We need the spacer between a hanging robot's base plate and the machine frame, at each of three hanging points. Take the plate's top face as datum. A threaded sleeve, 24.04 mm in diameter, stands up 11.5 mm from it through a 24.3 mm hole. An M16 bolt comes down from the frame into that sleeve and clamps everything with up to 40 kN. The frame must bear on the spacer and never on the sleeve's end. Before the robot is hung, the spacer has to stay on its sleeve by itself, also when the robot is turned over. Keep within 50 mm of diameter. The hall is indoors and the plate is wiped with damp cloths. 450 a year.

The spacer works in compression, so it is a plain ring turned from 304 bar, which takes the damp cleaning without a coating.

It is 12 mm high. That puts its top 0.5 mm above the sleeve's end, so the bolt always closes on the ring. The bore is 24.0 mm, a light press of 0.04 mm on the sleeve: enough to keep the ring in place until the bolt takes over. A 0.5 mm chamfer at the bore's lower end starts it straight.

The outside is 34 mm, with a 1.5 mm chamfer at the top. That leaves a bearing face from 24 to 31 mm, or 302 mm². At 40 kN it sees 132 MPa, below the yield of 304 at about 205 MPa.

The model, in build123d:

```python
"""Mounting boss."""

from build123d import *

LEAD_IN = 0.5
BOSS_D, BOSS_H, BOSS_EDGE = 34, 12, 1.5
NUT_D = 24


def spun(points):
    """A solid of revolution about z from its half section (r, z)."""
    with BuildPart(mode=Mode.PRIVATE) as solid:
        with BuildSketch(Plane.XZ) as section:
            Polygon(*points, align=None)
        revolve(section.sketch, Axis.Z)
    return solid.part


r, bore = BOSS_D / 2, NUT_D / 2
with BuildPart() as boss:
    add(spun([(bore, BOSS_H), (r - BOSS_EDGE, BOSS_H), (r, BOSS_H - BOSS_EDGE), (r, 0), (bore + LEAD_IN, 0), (bore, LEAD_IN)]))

result = boss.part
```
